The gripper on a robot's arm gets vacuum, air and signals from six fittings inside a small sheet steel box. This part carries the fittings and fixes the box to the arm.

Datums: the arm's front face, and the centre of a 22 mm hose hole in it.

- Fittings: two M12 x 1 (14 mm across flats) and four M10 x 1 (13 mm). They must point down and be easy to reach from the front.
- The box's side plates are 41.6 mm apart and will be welded to this part. Its front skin is 74.8 mm from the arm inside and ends 86 mm below the hole.
- Another plate on the arm begins 111 mm below the hole.
- The arm is aluminium with an 11 mm groove down its middle.
- Pushing in a hose loads a fitting with up to 100 N.
- Needed: 600 a year.

Loose nuts inside a closed box could not be held, so the floor itself is the nut. That asks for thicker sheet than a cover: 3.04 mm steel, three turns of a 1 mm pitch, with thread lock. It is laser cut, folded once and tapped.

A 74 mm back plate lies on the arm. The floor folds forward by 106°, so it rises 16° toward the front and the fittings point down and slightly outward, toward the user. It ends 1.7 mm short of the front skin.

The fittings stand in three rows of two, 20 mm apart both ways, which leaves about 4 mm between the larger hexagons. Two M4 screw holes, 26 mm apart, straddle the arm's groove near the top of the back plate.

With 100 N on the outer row, the section through the inner row sees 100 × 40 / 33 mm³ = 120 MPa, even without help from the welded sides.

CAD program (build123d, mm):

```python
"""Union bracket. The origin lies on the arm's front face, 99 mm below the centre of the hose hole; y points up the arm, and z forward, away from it."""

from functools import cache
from typing import NamedTuple
from build123d import *

UP = (0, 0, 1)
DOWN = (0, 0, -1)
PITCH = {3: 0.5, 4: 0.7, 5: 0.8, 6: 1, 8: 1.25, 10: 1, 12: 1.75, 14: 1.5, 16: 1.5, 20: 1.5}
CLEARANCE = {3: 3.4, 4: 4.5, 5: 5.5, 6: 6.6, 8: 9}
COUNTERBORE = {3: 6.5, 4: 8, 5: 9.5, 6: 11, 8: 14}
THIN = 1.21
THICK = 3.04
LEAD_IN = 0.5
PLUG_BOX_WIDE = 44
PLUG_BOX_FLOOR = 16


def point(place, *xyz):
    return (place * Pos(*xyz)).position


def heading(place, way):
    return point(place, *way) - place.position


def grid(xs, ys, z=0):
    return [(x, y, z) for x in xs for y in ys]


def both(size):
    return (-size / 2, size / 2)


class Holes(NamedTuple):
    """Like holes that start at `spots` and go `way`. Kind: drill, tap, ream or bore; sink: the depth of a counterbore for `screw`."""
    d: float
    spots: list
    depth: float
    way: tuple = DOWN
    kind: str = "drill"
    blind: bool = False
    sink: float = 0
    screw: int = 0
    fine: float = 0

    @property
    def pitch(self):
        return (self.fine or PITCH[self.d]) if self.kind == "tap" else 0

    @property
    def core(self):
        """The diameter that is drilled."""
        return round(self.d - (0.2 if self.kind == "ream" else self.pitch), 1)

    @property
    def run_out(self):
        """How far a blind hole is drilled past its thread or seat."""
        return 3 * self.pitch or 1


def clear(screw, spots, depth, way=DOWN, sink=0):
    return Holes(CLEARANCE[screw], spots, depth, way, sink=sink, screw=screw)


def tapped(screw, spots, depth, way=DOWN, blind=False):
    return Holes(screw, spots, depth, way, "tap", blind, screw=screw)


def rod(d, z0, z1, mode=Mode.ADD):
    with Locations((0, 0, (z0 + z1) / 2)):
        Cylinder(d / 2, abs(z1 - z0), mode=mode)


def drill(*patterns):
    """Cuts hole patterns. A blind one is drilled a little deeper, and ends in the drill's point; a seat has a lead-in."""
    for holes in patterns:
        with Locations(*[Plane(spot, z_dir=holes.way) for spot in holes.spots]):
            rod(holes.d, 0, holes.depth, Mode.SUBTRACT)
            if holes.sink:
                rod(COUNTERBORE[holes.screw], 0, holes.sink, Mode.SUBTRACT)
            if holes.kind in ("ream", "bore"):
                with Locations((0, 0, LEAD_IN / 2)):
                    Cone(holes.d / 2 + LEAD_IN, holes.d / 2, LEAD_IN, mode=Mode.SUBTRACT)
            if holes.blind:
                rod(holes.core, 0, holes.depth + holes.run_out, Mode.SUBTRACT)
                with Locations((0, 0, holes.depth + holes.run_out + 0.15 * holes.core)):
                    Cone(holes.core / 2, 0, 0.3 * holes.core, mode=Mode.SUBTRACT)


def outline(corners):
    """A sketch through corners (x, y) or (x, y, radius)."""
    with BuildSketch() as sketch:
        Polygon(*[corner[:2] for corner in corners], align=None)
        for x, y, radius in (corner for corner in corners if len(corner) > 2):
            fillet(sketch.vertices().sort_by_distance((x, y, 0))[0], radius)
    return sketch.sketch


class Flange(NamedTuple):
    """A leg folded up from the edge a to b of a sheet that lies on the edge's right. Leg: its flat length, or its corners along and out from a."""
    a: tuple
    b: tuple
    leg: object
    angle: float = 90
    radius: float = 0

    def hinge(self, thick):
        return Axis((*self.a, thick + (self.radius or thick)), Vector(self.b) - Vector(self.a))

    def plane(self, thick):
        """The leg's outer face."""
        hinge = self.hinge(thick)
        normal = Vector(UP).rotate(Axis((0, 0, 0), hinge.direction), self.angle)
        return Plane(hinge.position - normal * hinge.position.Z, hinge.direction, normal)


def fold(flanges, thick):
    for flange in flanges:
        long = (Vector(flange.b) - Vector(flange.a)).length
        edge = Face(Wire.make_polygon([(*flange.a, 0), (*flange.b, 0), (*flange.b, thick), (*flange.a, thick)]))
        add(Solid.revolve(edge, flange.angle, flange.hinge(thick)))
        corners = flange.leg if isinstance(flange.leg, list) else [(long, flange.leg), (0, flange.leg)]
        plane = flange.plane(thick)
        extrude(plane * outline([(0, 0), (long, 0), *corners]), thick, dir=plane.z_dir)


UNION_BRACKET_HOLES = clear(4, grid(both(26), [65], THICK), THICK)
UNION_WIDE = PLUG_BOX_WIDE - 2 * THIN
UNION_FLANGES = [Flange((UNION_WIDE / 2, 0), (-UNION_WIDE / 2, 0), 68, 90 + PLUG_BOX_FLOOR)]
union_floor = Location(UNION_FLANGES[0].plane(THICK))
UNION_THREADS = [tapped(d, [tuple(point(union_floor, UNION_WIDE / 2 + x, y, 0)) for x in both(20)], THICK, tuple(heading(union_floor, UP)))._replace(fine=1)
                 for d, y in ((12, 56), (10, 36), (10, 16))]  # vacuum, grippers, sensors


@cache
def make_union_bracket():
    with BuildPart() as bracket:
        extrude(outline([UNION_FLANGES[0].b, UNION_FLANGES[0].a, (UNION_WIDE / 2, 74), (-UNION_WIDE / 2, 74)]), THICK)
        fold(UNION_FLANGES, THICK)
        drill(UNION_BRACKET_HOLES, *UNION_THREADS)
    return bracket.part


result = make_union_bracket()
```
